On the shipping lid of a vacuum vessel, a hand valve's side outlet has to be led to an upright flange where a pump hose is clamped. Please design the pipe between them; one per vessel, 300 vessels a year.

Coordinates are from the centre of the lid's top face, all in the plane y = 0.
- Valve end: a brass compression union with a brass ferrule for 6 mm tube, with its axis at z = 21. The pipe bottoms in it at x = 24, and the union nut covers it as far as x = 51.
- Flange end: a stainless weld flange facing up at x = 84. Its socket, 6.1 mm across and 4 mm deep, has its mouth at z = 50.

The valve's own passage is 4 mm; don't make it narrower. The pipe holds vacuum and has to stand a hose being fitted and pulled off.

The union fixes the outside at 6 mm, and the valve's passage asks for a 4 mm bore. That leaves a 1 mm wall, which is also firm enough for the ferrule to be squeezed onto. The brass ferrule is softer than the stainless tube, so it holds by its grip and doesn't bite in. Stainless 304 welds to the flange.

One piece of annealed tube with a single right-angle bend avoids an elbow and two more joints that could leak. The bend is drawn to a 24 mm radius, four times the diameter, which is gentle on the wall.

The radius still leaves straight ends where they are needed. The level leg is straight for 36 mm, to x = 60, so the union nut sits on straight tube with 9 mm to spare. The upright leg is straight for its last 9 mm: 4 mm in the flange's socket and 5 mm below it for the weld.

The model, in OpenSCAD:

```openscad
// Pump out tube.

$fn = 192;

KF_IN = 4;
OUTLET_Z = 21;
PUMP_D = 6;
PUMP_T = 1;
PUMP_R = 24;
PUMP_FROM = 24;
PUMP_X = 84;
PUMP_FACE = 60;
PUMP_HUB_L = 10;
PUMP_END = PUMP_FACE - PUMP_HUB_L + KF_IN;
eps = 0.01;

// A round bar along the tube's path, longer by extra at both open ends
module bar(d, extra = 0) {
    bend_x = PUMP_X - PUMP_R;
    bend_z = OUTLET_Z + PUMP_R;

    translate([PUMP_FROM - extra, 0, OUTLET_Z])
        rotate([0, 90, 0])
            cylinder(d = d, h = bend_x - PUMP_FROM + extra + eps);

    translate([bend_x, 0, bend_z])
        rotate([90, 0, 0])
            rotate([0, 0, -90])
                rotate_extrude(angle = 90)
                    translate([PUMP_R, 0])
                        circle(d = d);

    translate([PUMP_X, 0, bend_z - eps])
        cylinder(d = d, h = PUMP_END - bend_z + extra + eps);
}

difference() {
    bar(PUMP_D);
    bar(PUMP_D - 2 * PUMP_T, extra = 1);
}
```
